A pendant watch 18 mm across needs a cover for its back, which any watchmaker can lift with a case knife and push on again by thumb. Heights count from the shoulder on which it seats: there the case wall is 16.72 mm in diameter, swells to a bead of 16.88 mm at 0.5 mm, kept only on two opposite lobes, then narrows to 16.2 mm at its top, 1.15 mm up. At one lobe a nick in the shoulder, 0.3 mm deep and reaching 0.4 mm in from the case's edge, lets the knife under the cover's rim. Inside, the movement's rim stands 0.9 mm up and carries a wave spring, 15.2 mm across, that the cover must press to 0.4 mm high, where it pushes back with 3 N; the cover may be 2.5 mm high, shows when the watch turns, and is needed 300 times a year.

A shallow cup, turned from brass, needs no thread and leaves a single seam. The outside is cut on the bar and the inside in a step collet.

The flat floor is 1.3 mm above the shoulder: 0.9 for the movement plus 0.4 for the spring. It also clears the case wall by 0.15 mm. The cup is 1.9 mm high, so 0.6 mm of metal is left in the middle.

The lip is 16.8 mm inside at its narrowest, so it stretches over the bead by 0.08 mm on diameter. That point lies 0.375 mm up, where the case wall is 16.84 mm, so 0.04 mm of grip remains and pulls the cover down on its shoulder. A 0.1 mm lead-in starts it. Because these differences are so small, each cover is cut to its own case.

Outside, a 0.25 mm dome and a 1.1 mm round at the edge keep it smooth against clothing.

The model, in CadQuery:

```python
"""Case back."""

import math

import cadquery as cq

CASE_R = 9
SEAM_Z = 5.2
SEAM_BREAK = 0.08
DIAL_Z = 2.5
SNAP_ROOT = 8.36
SNAP_BEAD = 8.44
SNAP_LIP = 8.4
SNAP_H = 0.5
WALL_R = 8.1
LEAD_IN = 0.1
SNAP_GRIP = 0.04  # on diameter, left when the back is home; each back is cut to its own band
LIP_H = SNAP_H * (SNAP_LIP + SNAP_GRIP / 2 - SNAP_ROOT) / (SNAP_BEAD - SNAP_ROOT)
BACK_H, BACK_DOME, BACK_ROUND = 1.9, 0.25, 1.1
WAVE_H = 0.4
MOVEMENT_H = 3
FACE_T = 0.4
GLUE_T = 0.05
PLATE_T = 0.15
PLATE_Z = DIAL_Z + FACE_T + GLUE_T
MOVEMENT_Z = PLATE_Z + PLATE_T
FLOOR_H = MOVEMENT_Z + MOVEMENT_H + WAVE_H - SEAM_Z  # here the back presses the spring ring

# The dome runs into the rim round at dome_angle from the axis
DOME_R = (CASE_R**2 + BACK_DOME**2) / (2 * BACK_DOME)
dome_angle = math.asin((CASE_R - BACK_ROUND) / (DOME_R - BACK_ROUND))
round_z = BACK_H - DOME_R + (DOME_R - BACK_ROUND) * math.cos(dome_angle)


def dome_point(angle):
    return DOME_R * math.sin(angle), BACK_H - DOME_R * (1 - math.cos(angle))


back = (
    cq.Workplane("XZ")
    .moveTo(0, BACK_H)
    .threePointArc(dome_point(dome_angle / 2), dome_point(dome_angle))
    .tangentArcPoint((CASE_R, round_z), relative=False)
    .lineTo(CASE_R, SEAM_BREAK)
    .lineTo(CASE_R - SEAM_BREAK, 0)
    .lineTo(SNAP_LIP + LEAD_IN, 0)
    .lineTo(SNAP_LIP, LIP_H)
    .lineTo(SNAP_LIP + SNAP_BEAD - SNAP_ROOT, LIP_H + SNAP_H)
    .lineTo(WALL_R, FLOOR_H)
    .lineTo(0, FLOOR_H)
    .close()
    .revolve(360, (0, 0, 0), (0, 1, 0))
)

result = back
```
